- Purpose: to clamp the rotatable end of a vacuum tube to a CF40 port, at any angle.
- It pulls on a 304 stainless insert, 48.1 mm across, whose flat back lies 7 mm behind the mating plane. The insert's back corner has a 0.3 mm chamfer.
- Behind the insert runs a 38.1 mm tube, which may sit slightly off centre. The ring must slide back along it.
- The port has six 6.7 mm holes on 58.7 mm. Its copper gasket, 48.15 mm across and 2 mm thick, goes 1 mm into this side and needs centring.
- Six M6 x 35 bolts with washers and nuts pull 60 kN in all, through this part and a port flange up to 13 mm thick.
- Outside limit: 70 mm.
- Helium sprayed at the closed joint must reach the gasket.
- Baked at up to 450 °C; 1,000 a year.

One 48.3 mm recess does two jobs: it turns on the insert with 0.2 mm of play and centres the gasket with 0.15 mm. It is 7 mm deep, and a 0.2 mm root radius stays clear of the insert's chamfer.

At 12.7 mm thick, the ring suits the M6 x 35 bolts and leaves a 5.7 mm lip. Shear there is 60,000 / (π x 48.3 x 5.7) = 69 MPa, inside 304's cold shear yield of about 118. The bolts also twist the ring, since they pull 7.6 mm outside the middle of the seat. It may take a slight set, which is to be tested cold and after a bake.

The lip bore is 38.9 mm, 0.4 mm a side clear of the tube.

The ring is 304, so it grows with the insert in a bake. Face, recess and lip are turned from bar in one chucking, because the recess depth sets the height of the seal. Drilling follows, then two round grooves between holes, 0.8 mm deep at the rim and 1.26 mm at the recess, which lead helium under the gasket.

The part in build123d (millimetres):

```python
"""Bolt ring."""

from math import radians, tan
from build123d import *

TUBE_D = 38.1
FLANGE_D = 69.5
FLANGE_T = 12.7
RIM_CHAMFER = 0.6
RIM_GROOVE_W = 1.4  # 90 degree vee round the rim
RIM_GROOVE_Z = FLANGE_T / 2
LEAK_R = 1.25  # round grooves in the face, which lead helium from the rim to the gasket
LEAK_DEPTH = 0.8  # at the rim
LEAK_SLOPE = 2.5  # they deepen inward, to pass under the gasket's edge
EDGE_BREAK = 0.2  # at the mouths of holes and bores
ROOT_R = 0.2  # in turned corners
BOLT_CIRCLE = 58.7
BOLT_COUNT = 6
BOLT_HOLE_D = 6.7
BOLT_START = 180 / BOLT_COUNT  # the leak grooves lie midway between holes
RECESS_D = 48.3  # wall round the copper gasket
LEAK_END_D = RECESS_D - 2 * ROOT_R  # the leak grooves end just inside the recess, once through its wall
SEAT_DEPTH = 7  # where the ring's lip bears on the insert
LIP_BORE_D = TUBE_D + 0.8  # clears a tube that is welded off centre in its socket


def leak_depth(d):
    """Depth of a leak groove at diameter d."""
    return LEAK_DEPTH + (FLANGE_D - d) / 2 * tan(radians(LEAK_SLOPE))


def circles(part, d, *heights):
    """The edges of diameter d at these heights."""
    return [e for e in part.edges().filter_by(GeomType.CIRCLE)
            if abs(2 * e.radius - d) < 0.001 and any(abs(e.arc_center.Z - z) < 0.001 for z in heights)]


def flange_blank():
    """The plain disc with its grooved rim and bolt holes."""
    with BuildPart() as blank:
        with BuildSketch():
            Circle(FLANGE_D / 2)
        extrude(amount=FLANGE_T)
        chamfer(circles(blank, FLANGE_D, 0, FLANGE_T), RIM_CHAMFER)
        with BuildSketch(Plane.XZ) as rim_groove:
            with Locations((FLANGE_D / 2, RIM_GROOVE_Z)):
                RegularPolygon(RIM_GROOVE_W / 2, 4)
            fillet(rim_groove.vertices().sort_by(Axis.X)[0], ROOT_R)
        revolve(axis=Axis.Z, mode=Mode.SUBTRACT)
        with PolarLocations(BOLT_CIRCLE / 2, BOLT_COUNT, BOLT_START):
            Hole(BOLT_HOLE_D / 2)
        chamfer(circles(blank, BOLT_HOLE_D, 0, FLANGE_T), EDGE_BREAK)
    return blank.part


def leak_grooves():  # two, opposite each other
    inner, outer = (Vector(d / 2, 0, leak_depth(d) - LEAK_R) for d in (LEAK_END_D, FLANGE_D + 1))
    with BuildPart() as grooves:
        with BuildSketch(Plane(inner, x_dir=(0, 1, 0), z_dir=outer - inner)):
            Circle(LEAK_R)
        extrude(amount=(outer - inner).length)
        mirror(about=Plane.YZ)
    return grooves.part


with BuildPart() as ring:
    add(flange_blank())
    Hole(LIP_BORE_D / 2)
    with BuildSketch():
        Circle(RECESS_D / 2)
    extrude(amount=SEAT_DEPTH, mode=Mode.SUBTRACT)
    fillet(circles(ring, RECESS_D, SEAT_DEPTH), ROOT_R)
    chamfer(circles(ring, RECESS_D, 0) + circles(ring, LIP_BORE_D, SEAT_DEPTH, FLANGE_T), EDGE_BREAK)
    add(leak_grooves(), mode=Mode.SUBTRACT)

result = ring.part
```
